In the lifting arm of an inspection robot, flat links swing on ball bearings. The pin joins one link to one bearing; there are 20 such joints a year.

Take the link's inner face as zero.

- The link has a 6 mm seat, 3 mm deep, with an M3 clearance hole behind it.
- The bearing is 6 x 19 x 6 mm and lies from 3 to 9 mm away from the link. Its outer ring sits in a lever, and its inner ring is 10.2 mm across at the face.
- The lever's web, with a 15 mm hole, fills part of the gap.
- Force across the joint: 270 N when the motor stalls against a stop.
- No play along the pin, and the link must come off with the bearing left in place.

The pin works as a short cantilever: the link holds one end and the bearing loads the other. It is turned from 303 stainless, with the journal, collar and thread cut in one chucking.

A 9 mm collar, 3 mm long, sets the gap. It bears on the inner ring only, and passes the lever's 15 mm hole with 3 mm to spare all round. The journal is a press fit and 5.9 mm long, 0.1 mm shorter than the bearing, so a washer and screw clamp the ring and not the pin's end. On the other side a 2.7 mm spigot sits in the link without bottoming.

An M3 thread runs right through, so each end has its own screw and the link comes off alone. At the spigot's root, 270 N x 6 mm over 19.5 mm³ gives 83 MPa, well within the steel.

The part in CadQuery (millimetres):

```python
"""Pivot pin. z = 0 is the link's inner face."""

import cadquery as cq

JOURNAL_GRIP = 0.005  # by which the journal is larger than the bearing's bore (k5)
HORN_PROUD = 2.5
DECK_SERVO_L = 44
CRANK_T = 8
CRANK_Y = DECK_SERVO_L / 2 + HORN_PROUD
LINK_Y = CRANK_Y + CRANK_T + 1
ARM_BEARING = (6, 19, 6)  # 626
PIVOT_SPIGOT, PIVOT_COLLAR_D = 3, 9


def turned(*steps):
    """A body of revolution about z, through points (diameter, z)."""
    return (
        cq.Workplane("XZ")
        .polyline([(d / 2, z) for d, z in steps])
        .close()
        .revolve(360, (0, 0, 0), (0, 1, 0))
    )


PIVOT_COLLAR = LINK_Y - CRANK_Y - ARM_BEARING[2]

d, end, spigot = ARM_BEARING[0] + JOURNAL_GRIP, 0.1 - PIVOT_COLLAR - ARM_BEARING[2], PIVOT_SPIGOT - 0.3
pin = turned(
    (3, end), (d - 0.6, end), (d, end + 0.3), (d, -PIVOT_COLLAR),
    (PIVOT_COLLAR_D, -PIVOT_COLLAR), (PIVOT_COLLAR_D, 0),
    (d - 0.04, 0), (d - 0.04, spigot - 0.3), (d - 0.6, spigot), (3, spigot),
)

result = pin
```
